A loaded wafer rack is lifted by two folding handles, one at each side. This is one of them. Sizes are from the middle of its pivot axis.
- Pivots: two 4 mm pins in line. The arms run between faces 80.6 mm apart on the inside and 102 mm apart on the outside.
- A floor lies 6.5 mm below the axis. It should stop the handle just short of upright, so that it falls flat when let go.
- Folded, the grip lies in notches 35 to 62 mm from the axis, whose floor is 4 mm below it. Nothing may rise over 6.5 mm above the axis.
- Four gloved fingers must fit.
- Load: 150 N, pulled straight up.
- Rinsed and wiped often, no grease. 1,200 a year.

To lie level on a ledge 4 mm below the pivots, the handle is 8 mm thick. It is a flat U, milled from 6061-T6 plate on both sides, tumbled and anodised.

The arms are 9 mm wide and 99 mm over the outsides, which leaves 0.2 mm to each inner face, so it hardly shifts sideways. The pivot bores are 4.1 mm and turn on the pins without grease.

The grip is 13 mm deep at its thinnest. With all 150 N at mid-span, 150 × 90 / 4 = 3,375 N·mm gives about 16 MPa. Four hollows of 6 mm radius at 21 mm pitch place the fingers.

Behind the pivots, rounded heels reach 6.8 mm. Their 8 mm radius lets the handle rise, until the heels meet the floor at 86°. From there its weight folds it again. Edges at the grip have a 1.5 mm radius.

The model, in build123d:

```python
"""Handle. Origin in the middle of the pivot axis; the grip lies toward +y."""

from math import cos, radians, sin, sqrt
from build123d import *

DECK_Z = 169  # top of the floor under the handle; this and PIVOT_Z are heights above the rack's base
PIVOT_Z = 175.5
PIVOT_D = 4
PIVOT_PLAY = 0.1
HANDLE_W, HANDLE_REACH, HANDLE_T, ARM_W, GRIP_W = 99, 58, 8, 9, 13
HANDLE_R, CROOK_R, EDGE_R = 5, 3.5, 1.5
HANDLE_UP, HEEL_R = 86, HANDLE_T  # the heels meet the floor just short of upright, so a handle that is let go falls flat
HEEL_L = HEEL_R - (HEEL_R - HANDLE_T / 2 * cos(radians(HANDLE_UP)) - (PIVOT_Z - DECK_Z)) / sin(radians(HANDLE_UP))
FINGERS, FINGER_PITCH, FINGER_R, CREST_R = 4, 21, 6, 5


def handle_outline(heel=-HEEL_L):
    outside, inside, hollow = HANDLE_W / 2, HANDLE_W / 2 - ARM_W, HANDLE_REACH - GRIP_W
    run = FINGER_PITCH / 2 * FINGER_R / (FINGER_R + CREST_R)  # from a hollow's middle to where the crest takes over
    flank = hollow - FINGER_R + sqrt(FINGER_R**2 - run**2)
    fingers = [(i - (FINGERS - 1) / 2) * FINGER_PITCH for i in range(FINGERS)]
    with BuildSketch() as outline:
        with BuildLine():
            FilletPolyline((-outside, heel), (-outside, HANDLE_REACH), (outside, HANDLE_REACH), (outside, heel), radius=HANDLE_R)
            for s in -1, 1:
                Line((s * outside, heel), (s * inside, heel))
                FilletPolyline((s * inside, heel), (s * inside, hollow), (s * fingers[-1], hollow), radius=CROOK_R)
            for left, right in zip(fingers, fingers[1:]):
                RadiusArc((left, hollow), (left + run, flank), FINGER_R)
                RadiusArc((left + run, flank), (right - run, flank), -CREST_R)
                RadiusArc((right - run, flank), (right, hollow), FINGER_R)
        make_face()
    return outline.sketch


with BuildPart() as handle:
    extrude(handle_outline(), HANDLE_T / 2, both=True)
    rims = handle.edges().filter_by(Plane.XY)
    fillet(rims - rims.group_by(Axis.Y)[0], EDGE_R)
    # Heels, rounded on the underside, and the pivot bores
    with BuildSketch(Plane.YZ):
        with Locations((-HEEL_L, -HANDLE_T / 2)):
            RectangleRounded(2 * HANDLE_REACH, HANDLE_REACH, HEEL_R, align=Align.MIN)
        Circle((PIVOT_D + PIVOT_PLAY) / 2, mode=Mode.SUBTRACT)
    extrude(amount=HANDLE_W, both=True, mode=Mode.INTERSECT)

result = handle.part
```
